Three electrical leads leave a drone's body through a hollow metal arm root. Something must close that bore and hold the leads, so that folding the arm never pulls on their plugs.

Datum: the root's inner end face, on the bore's axis; x points into the bore.

- Bore 36.5 mm, with a 1 mm chamfer at its mouth. Screw holes break into it between x = 2 and 6 and may leak.
- The end face is at least 42 mm wide.
- The leads lie at y = -8, one over another: 4 mm at z = -4.25, 4 mm at z = 0.75 and 2.5 mm at z = 5.
- Any pull comes from the +x side.
- A 3.6 mm cable tie is available for clamping.
- Spray mist, rinse water and constant vibration, 0 to 40 °C.

1,200 pieces a year.

It has to seal, grip and give, so it is one moulding in EPDM, which stands water and fertiliser.

The leads pull into the bore, so a 41 mm flange, 2 mm thick, lies on the end face and takes the pull. A skirt of 37.3 mm enters the 36.5 mm bore with 0.8 mm of squeeze. It keeps its full diameter to x = 8, so its last 2 mm seal beyond the leaking screw holes. The skirt is hollow inside, 30.5 mm across, so it can yield as it is pushed in.

On the body side a flat neck, 17 x 8.5 mm and 9 mm long, surrounds the three lead holes. It leaves room for the 3.6 mm tie, which squeezes the rubber onto the leads. The holes match the leads' diameters, with about 1 mm of rubber between them.

The mould parts on the flange's outer face, so no flash line crosses the sealing skirt.

The part in FreeCAD (millimetres):

```python
"""Root bung. x = 0 is the root's inner end. The leads pull its flange onto that end, and its skirt seals beyond the first screws."""

import FreeCAD as App
import Part
from FreeCAD import Vector

WIRE_Y = -8
LEAD_ROW = [(4, -4.25), (4, 0.75), (2.5, 5)]  # diameter and height of minus, plus and signal, which lie one over the other
BUNG_GRIP, BUNG_NECK, BUNG_NECK_L, BUNG_WALL = 0.8, (17, 8.5), 9, 3
ROOT_BUNG_L = 9
BUNG_FLANGE_D = 41
BUNG_FLANGE_T = 2
ROOT_BORE = 36.5
ROOT_BUNG_OUTSIDE = [(-BUNG_FLANGE_T, BUNG_FLANGE_D), (0, BUNG_FLANGE_D), (0, ROOT_BORE + BUNG_GRIP), (ROOT_BUNG_L - 1, ROOT_BORE + BUNG_GRIP), (ROOT_BUNG_L, ROOT_BORE - 1)]
X = Vector(1, 0, 0)


def half_section(outside):
    """Half the section of a turned piece, from its outline."""
    points = outside + [(outside[-1][0], 0), (outside[0][0], 0), outside[0]]
    return Part.Face(Part.makePolygon([Vector(at, d / 2, 0) for at, d in points]))


def turn(outside):
    return half_section(outside).revolve(Vector(0, 0, 0), X, 360)


def slot(x, length, width):
    """An upright slot around the leads, in the plane at x."""
    r = width / 2
    h = length / 2 - r
    left, right = WIRE_Y - r, WIRE_Y + r
    return Part.Face(Part.Wire([
        Part.LineSegment(Vector(x, right, -h), Vector(x, right, h)).toShape(),
        Part.Arc(Vector(x, right, h), Vector(x, WIRE_Y, h + r), Vector(x, left, h)).toShape(),
        Part.LineSegment(Vector(x, left, h), Vector(x, left, -h)).toShape(),
        Part.Arc(Vector(x, left, -h), Vector(x, WIRE_Y, -h - r), Vector(x, right, -h)).toShape(),
    ]))


def bung(outside, neck_from):
    """A bung with its neck and the holes for the leads. It is slit with a knife as far as its holes, and goes round leads that have their plugs; the slit is left out"""
    neck = slot(neck_from, *BUNG_NECK).extrude(X * BUNG_NECK_L)
    piece = turn(outside).fuse(neck).removeSplitter()
    for d, z in LEAD_ROW:
        piece = piece.cut(Part.makeCylinder(d / 2, 4 * BUNG_NECK_L, Vector(-2 * BUNG_NECK_L, WIRE_Y, z), X))
    return piece


piece = bung(ROOT_BUNG_OUTSIDE, -BUNG_FLANGE_T - BUNG_NECK_L)
hollow = Part.makeCylinder(ROOT_BORE / 2 - BUNG_WALL, ROOT_BUNG_L - BUNG_FLANGE_T, Vector(ROOT_BUNG_L, 0, 0), -X)

result = piece.cut(hollow)
Part.show(result)
```
